Lifting cylinders on a concrete screed need threaded connections on the side of a thin barrel.

- Barrel: steel, 65 mm outside, 50 mm honed bore in which a piston seal runs. The bore must not be distorted.
- Each connection stands in a round flat seat, 19.2 mm across and 2 mm deep, milled into the barrel.
- Two of the three on each barrel feed oil through a 6 mm hole at 14 MPa. The third only carries a 0.65 kg valve block on a stud.
- Fittings and stud: M12 × 1.5, 10 mm long, sealing or locking on the outer face, with hexagons of 17 to 18 mm.
- Leak-free for the barrel's life, under vibration and washing.
- 1,200 a year.

The honed bore sets the limit: the less weld, the less distortion. I keep the boss to a plain ring of 19 mm, just wide enough for the fitting's 17 mm hexagon to seal on. It drops 2 mm into its seat, which holds it square while a short weld runs round it. Even that weld can draw the wall in by some hundredths of a millimetre, and the piston seal runs past the valve's boss. So all three bosses must be welded on before the bore is finish-honed to 50 mm.

The wall outside the M12 thread is 3.5 mm. At 14 MPa the hoop stress is 14 × 12 / (2 × 3.5) = 24 MPa, so pressure does not govern.

It stands 16 mm above the seat's rim. A 10 mm fitting then ends 6 mm short of the barrel's surface, which leaves the oil hole open and the working threads away from the weld's heat.

S355 bar welds to the barrel without trouble. The piece is turned, drilled and tapped in one chucking. The valve's mount uses the same boss, since it needs the same thread.

The part in FreeCAD (millimetres):

```python
"""Port boss."""

import FreeCAD as App
import Part
from FreeCAD import Vector

PORT_BOSS_D = 19
PORT_BOSS_H = 16
PORT_SEAT = 2


def profile(points):
    """The half section (r, z) of a turned piece; a third number chamfers that corner."""
    corners = []
    for before, p, after in zip([points[-1], *points], points, [*points[1:], points[0]]):
        here = Vector(p[0], 0, p[1])
        if len(p) > 2:
            for q in (before, after):
                along = (Vector(q[0], 0, q[1]) - here).normalize()
                corners.append(here + along * p[2])
        else:
            corners.append(here)
    return Part.Face(Part.makePolygon([*corners, corners[0]]))


section = profile([(6, -PORT_SEAT), (PORT_BOSS_D / 2, -PORT_SEAT, 0.5), (PORT_BOSS_D / 2, PORT_BOSS_H, 0.5), (6, PORT_BOSS_H, 0.5)])

result = section.revolve(Vector(0, 0, 0), Vector(0, 0, 1), 360)
Part.show(result)
```
